Thumb and finger turn this wheel to set a pipette's volume. It drives the setting spindle and, through a sprung clutch, the counter. It must snap on from above and stay on. Heights are from the top cap's deck, on the spindle axis.

- **Cap:** recess 20.6 mm across above the deck; hole 12.9 mm through it.
- **Spindle:** 6 mm across, top at −4.5, a flat 2.3 mm behind the axis. A groove 5.2 mm across runs from −16.3 to −14.8.
- **Clutch:** 50 pointed face teeth with flanks 35° from the axis, mid-height at −4.9, a gap facing the display. Its 9.1 mm bore goes down to −16.5. A spring presses it up with 0.45 N/mm × 8.6 mm = 3.9 N.
- **Button:** a 9.6 mm stem on a 3 mm rod comes down the middle to −2.6, its head to +15.9.

Torque is up to 50 N·mm. Steam at 121 °C, 70% ethanol. Yearly need: 50,000.

Grip, drive and snap fit all go into one PP moulding: it stands steam and ethanol, and its arms can spring.

- **Grip:** 20 mm across at the foot, where 50 N·mm takes 50/10 = 5 N at the rim. Twelve flutes and a band of fine ribs keep fingers from slipping. It is 12 mm tall and narrows to 15 mm, which leaves 3.5 mm under the pressed button.
- **Spindle drive:** a 9 mm hub fits the spindle and its flat. Its bore is 0.04 mm tight, so the wheel does not rattle.
- **Snap:** two arms, 1 mm thick, reach 6 mm below the hub to the groove and hold the wheel against the clutch spring. They curve round the spindle, so their inner edges lie 0.94 mm from the neutral axis, not 0.5 mm as in a flat arm. The barbs reach 0.375 mm into the groove, but they curve more tightly than the spindle, so their corners pass it only when spread 0.45 mm. That strains the arms' inner edges by about 3 × 0.94 × 0.45/6² = 3.5%. PP bears that in a snap made once.
- **Clutch teeth:** 50 matching teeth end a 12.5 mm sleeve, which passes the cap's hole with 0.2 mm all round.
- **Running gap:** the foot stands 0.4 mm above the deck. The wheel can go 0.2 mm too far while the barbs click in.

A ring-shaped hollow, 6 mm deep, keeps the walls beside it to 1.1 to 1.8 mm. The ring above it stays solid, 6 mm tall and nearly 4 mm thick, and can sink as it cools. The gate belongs on top of this ring, so that it is packed longest. The rim has room for a gate of only about 1 mm, which sets before the ring does, so some sink can remain.

The model, in build123d:

```python
"""Volume wheel. Its foot is at z = 0, which is 0.4 mm above the cap's deck; the display faces -y.
The constants for heights (_H and SPINDLE_TOP) count from the handle's foot, 101.4 mm below the deck."""

from math import cos, pi, radians, sin, tan
from build123d import *

DRAFT = 0.6
SHUT_OFF = 3  # lean of the edges along which a mould's halves shut on each other
SNAP_ROOM = 0.2
PLAY = 0.2  # across a running fit
TIGHT = 0.08
STEPS = 50  # of 0.02 microlitres in a turn; lock, clutch and counter drive have a tooth for each
DECK_H = 101.4
WHEEL_H, WHEEL_D, WHEEL_TOP_D, WHEEL_L, FLUTES, FLUTE_D, RIBS, RIB_ROOT_D = DECK_H + PLAY + SNAP_ROOM, 20, 15, 12, 12, 2.6, 60, 19.5
STEM_D = 9.6
WHEEL_FLOOR = 1.2
SPINDLE_D = 6
SPINDLE_TOP = 96.9
FLAT_Y = 2.3
CATCH_H = 86.6
HUB_SLOT_W = 4.4
HUB_ARM_T = 1
WHEEL_FLOOR_H = SPINDLE_TOP + SNAP_ROOM
RELIEF_D = 5.2
COUPLING_D, COUPLING_H, COUPLING_FLANK, HUB_D, HUB_SEAT = 12.5, 96.5, 35, 9, 4.5
CUT, KEEP = Mode.SUBTRACT, Mode.INTERSECT


def turn(*points, mode=Mode.ADD):
    """Revolves an outline of (diameter, height) about z."""
    with BuildSketch(Plane.XZ) as outline:
        Polygon(*[(d / 2, h) for d, h in points], align=None)
    revolve(outline.sketch, Axis.Z, mode=mode)


def post(d, start, end, *places, taper=DRAFT, mode=Mode.ADD):
    """Round bosses or holes, d across at the start and narrowing toward the end."""
    with BuildSketch(Plane.XY.offset(start)) as ends:
        with Locations(*places or [(0, 0)]):
            Circle(d / 2)
    extrude(ends.sketch, end - start, taper=taper, mode=mode)


def prism(plane, points, start, end, taper=0, mode=Mode.ADD):
    """Extrudes a polygon between two offsets of a plane."""
    with BuildSketch(plane.offset(start)) as outline:
        Polygon(*points, align=None)
    extrude(outline.sketch, end - start, dir=plane.z_dir, taper=taper, mode=mode)


def rectangle(us, vs):
    (left, right), (low, high) = sorted(us), sorted(vs)
    return [(left, low), (right, low), (right, high), (left, high)]


def block(xs, ys, hs, taper=0, mode=Mode.ADD):
    prism(Plane.XY, rectangle(xs, ys), *hs, taper, mode)


def serration(count, tip_d, depth):
    """Pointed teeth, one of them toward the display."""
    radii = [tip_d / 2 - depth * (k % 2) for k in range(2 * count)]
    return [(r * sin(k * pi / count), -r * cos(k * pi / count)) for k, r in enumerate(radii)]


def gable_rise(d, flank):
    """Half the height of a face tooth on that diameter."""
    return pi * d / STEPS / 4 / tan(radians(flank))


def gables(d, h, flank, way, front):
    """Leaves pointed face teeth about height h, by cutting away what lies above (way 1) or below. front: 1 if the cut face is high toward the display, -1 if it is low."""
    rim = [(x, y, h + front * (-1) ** k * gable_rise(d, flank)) for k, (x, y) in enumerate(serration(STEPS, d, 0))]
    flanks = [Face(Wire.make_polygon([(0, 0, apex), rim[k - 1], rim[k]])) for apex in (h, h + 200 * way) for k in range(len(rim))]
    add(Solid(Shell(flanks)), mode=CUT)


def keyed_hole(d, grow, start, end):
    """A hole for the spindle and its flat."""
    with BuildSketch(Plane.XY.offset(start)) as hole:
        Circle((d + grow) / 2)
        split(bisect_by=Plane.XZ.offset(-FLAT_Y - max(grow, 0) / 2))
    extrude(hole.sketch, end - start, mode=CUT)


def barb_wedge():
    """Keeps the width of the slot in the wheel's floor, which narrows down the arms to their barbs."""
    block((-HUB_D, HUB_D), (-HUB_SLOT_W / 2, HUB_SLOT_W / 2), (WHEEL_FLOOR_H + WHEEL_FLOOR - WHEEL_H, CATCH_H - WHEEL_H - 2), SHUT_OFF, KEEP)


def barb_window():
    """The way through the wheel's floor for the steel that forms its barbs."""
    with BuildPart() as window:
        post(SPINDLE_D, CATCH_H - WHEEL_H, 0, taper=-DRAFT)
        barb_wedge()
    return window.part


floor, teeth_h, catch, bore = WHEEL_FLOOR_H - WHEEL_H, COUPLING_H - WHEEL_H, CATCH_H - WHEEL_H, STEM_D + PLAY
hub, arm_d = floor - HUB_SEAT, SPINDLE_D + 2 * HUB_ARM_T
with BuildPart() as wheel:
    with BuildSketch(Plane.XZ) as side:
        with BuildLine():
            ThreePointArc((WHEEL_D / 2, 0), (WHEEL_D / 2 - 0.8, 6.5), (WHEEL_TOP_D / 2, WHEEL_L))
            Polyline((WHEEL_TOP_D / 2, WHEEL_L), (0, WHEEL_L), (0, 0), (WHEEL_D / 2, 0))
        make_face()
        fillet(side.vertices().group_by(Axis.Y)[-1].sort_by(Axis.X)[-1], 1.4)
    revolve(axis=Axis.Z)
    with BuildPart(mode=Mode.PRIVATE) as flute:
        Cylinder(FLUTE_D / 2, WHEEL_L, align=(Align.CENTER, Align.CENTER, Align.MIN))
        Sphere(FLUTE_D / 2)
    with Locations((0, 0, 3.4)):
        with PolarLocations(WHEEL_D / 2 + 0.6, FLUTES):
            add(flute.part, rotation=(0, -14, 0), mode=CUT)
    prism(Plane.XY, serration(RIBS, RIB_ROOT_D + 1, 0.5), -1, WHEEL_L + 1, mode=KEEP)  # a band of fine ribs round the foot
    turn((COUPLING_D, 0), (WHEEL_D - 3, 0), (WHEEL_D - 5, 6), (COUPLING_D + 0.2, 6), mode=CUT)
    with BuildPart():
        post(COUPLING_D, 0, teeth_h - 1)
        gables(COUPLING_D + 1, teeth_h, COUPLING_FLANK, -1, -1)
    post(HUB_D, floor, hub)
    post(bore + 0.2, WHEEL_L, floor + WHEEL_FLOOR, mode=CUT)
    keyed_hole(SPINDLE_D, -TIGHT / 2, hub, floor)
    with BuildPart():  # two barbs catch in the spindle's groove, and hold the wheel down against the clutch spring
        turn((SPINDLE_D, hub), (arm_d, hub), (arm_d - 0.2, catch - 1.3), (SPINDLE_D + 0.1, catch - 1.3), (RELIEF_D + 0.05, catch - 0.3), (RELIEF_D + 0.05, catch), (SPINDLE_D, catch))
        barb_wedge()
    add(barb_window(), mode=CUT)

result = wheel.part
```
